The arm takes the torque of a hobby servo, 0.4 N m at stall, to the end plate of a robot's swinging link. Taking the joint axis as datum, the acrylic end plate's inner face is 34 mm away and reaches from 18.5 mm above to 33.5 mm below; it has two slots of 6.2 × 3.2 mm, 3 mm deep, at 9 mm above and 24 mm below. A round servo horn, 21 mm in diameter, lies on the arm's outer face; its hub, 8.6 mm in diameter and 4 mm long, must come through to meet the servo's spline, and its two M3 threads are 7.5 mm either side of the axis, on the line square to the end plate. The servo's collar is 2.5 mm from the arm's inner face. One hundred a year are needed, for indoor use.

Torque enters at two screws and leaves along a wide root, which suits a flat triangular plate. It is laser-cut from 3 mm acrylic in one set-up. At that thickness it fits the slots and lets the 4 mm hub come 1 mm through.

The two screws are 15 mm apart, so each carries 0.4 / 0.015 = 27 N. On a 3 mm screw in a 3 mm plate that is 3 MPa of bearing pressure. The hub's hole is 8.9 mm, for clearance only, since the screws take the torque. It stays a closed ring, with 1.45 mm between it and each 3.2 mm screw hole. The nose radius of 11 mm leaves 1.9 mm outside the outer screw hole; these are the arm's thinnest places.

The root is 52 mm long, but each slot takes 6.2 mm from the cemented face, 16.5 mm from the root's middle. That leaves a second moment of area of 3 × 52³ / 12 − 2 × (3 × 6.2³ / 12 + 3 × 6.2 × 16.5²) = 24 900 mm⁴, so stall torque gives 400 × 26 / 24 900 = 0.4 MPa in the cement. Two tabs, 6 mm wide and 2.8 mm long, hold the arm in place while it sets.

CAD program (build123d, mm):

```python
"""Driven arm."""

import math
from build123d import *

SIDE = 52
SHEET = 3
AXIS_LOW = 33.5  # axis to the level of the end plate's lower edge
AXIS_HIGH = SIDE - AXIS_LOW
REACH = 34  # axis to the inner face of the end plate
NOSE_R = 11
M3_HOLE = 3.2
TAB_W = 6
TAB_PITCH = 33
TAB_L, TAB_LEAD_IN = SHEET - 0.2, 0.4  # they end 0.2 short of the end plate's outer face
HUB_HOLE = 8.9
HORN_ROW = 7.5
P = 2.54


def grid(columns, rows=1, across=P, up=P):
    """Centred places for holes or tabs, column by column."""
    return [((i - (columns - 1) / 2) * across, (j - (rows - 1) / 2) * up) for i in range(columns) for j in range(rows)]


TABS = grid(1, 2, up=TAB_PITCH)  # from the middle of an end plate's edge
HORN_SCREWS = grid(2, across=2 * HORN_ROW)


def arm_outline():
    """A lopsided triangle from the end plate at x = -REACH to a round nose about the axis."""
    def touch(corner, side):
        angle = math.atan2(corner[1], corner[0]) + side * math.acos(NOSE_R / math.hypot(*corner))
        return NOSE_R * math.cos(angle), NOSE_R * math.sin(angle)

    high, low = (-REACH, AXIS_HIGH), (-REACH, -AXIS_LOW)
    with BuildSketch() as outline:
        with BuildLine():
            Polyline(touch(high, -1), high, low, touch(low, 1))
            ThreePointArc(touch(low, 1), (NOSE_R, 0), touch(high, -1))
        make_face()
    return outline.sketch


def root_tabs(side):
    """The tabs on a plate's root, which lies at x = side * REACH."""
    with BuildSketch() as tabs:
        with Locations(*[(side * (REACH + TAB_L / 2), SIDE / 2 - AXIS_LOW + y) for _, y in TABS]):
            Rectangle(TAB_L, TAB_W)
        chamfer(tabs.vertices().group_by(Axis.X)[-1 if side > 0 else 0], TAB_LEAD_IN)
    return tabs.sketch


with BuildPart() as plate:
    with BuildSketch():
        add(arm_outline())
        add(root_tabs(-1))
    extrude(amount=SHEET)
    Hole(HUB_HOLE / 2)
    with Locations(*HORN_SCREWS):
        Hole(M3_HOLE / 2)

result = plate.part
```
